A drone's satellite receiver and compass, 45 g, stands on a folding mast 150 mm above a hinge pin, and this part must hold the hinge upright in flight and free it by hand, without coming off. The hinge's foot is a slotted post of 10 mm diameter that ends 5 mm above the pin, with 8 mm of post below the pin before it widens; the mast's lower end is 8 mm thick and has an M8 x 1.25 thread from 7.5 to 25 mm above the pin. Allow for a 10 N knock at the receiver, outdoors, and for 50 pieces a year.

A threaded sleeve that screws down over the hinge needs no loose parts. Its M8 thread runs on the mast, and its skirt slides over the post with 0.1 mm of play until the inner shoulder bears on the post's top.

A thread that started right at the shoulder would stop 2.5 mm short of that: the shoulder seats 5 mm above the pin, but the mast is plain and 8 mm across up to 7.5 mm. So the bore has a relief of 8.2 mm diameter over the first 3 mm above the shoulder, which leaves 6 mm of thread.

The skirt is 9 mm long, so it reaches 4 mm below the pin and also keeps the pin from working out. The knock gives 10 N x 150 mm = 1.5 N m, which the skirt takes as a pair of side forces of about 170 N at its ends.

To free the hinge the skirt must rise by more than 9 mm: nine turns lift it 11.25 mm. With the relief, the thread lets go only after 17 mm, or 13.6 turns, so the collar stays on the mast.

I turn it from 6061 bar, 14 mm across and 18 mm long, tapered at the top. Aluminium does not disturb the compass above.

The part in CadQuery (millimetres):

```python
"""Mast collar. Screws down over the hinge; its inner shoulder, z = 0, bears on the foot."""

import cadquery as cq

FOOT_POST_D = 10
STUB_D = 8
COLLAR_D = 14
COLLAR_SKIRT = 9
COLLAR_THREAD = 9
RELIEF_D = 8.2
RELIEF_H = 3  # the mast is plain for 2.5 mm above the shoulder


def turned(profile):
    """A profile of (radius, height) turned about z."""
    return cq.Workplane("XZ").polyline(profile).close().revolve(360, (0, 0), (0, 1))


r, bore = COLLAR_D / 2, FOOT_POST_D / 2 + 0.05
collar = turned([
    (bore + 0.3, -COLLAR_SKIRT), (r - 0.3, -COLLAR_SKIRT), (r, 0.3 - COLLAR_SKIRT),
    (r, 3), (r - 1.5, COLLAR_THREAD), (STUB_D / 2, COLLAR_THREAD),
    (STUB_D / 2, RELIEF_H), (RELIEF_D / 2, RELIEF_H), (RELIEF_D / 2, 0),
    (bore, 0), (bore, 0.3 - COLLAR_SKIRT),
])

result = collar
```
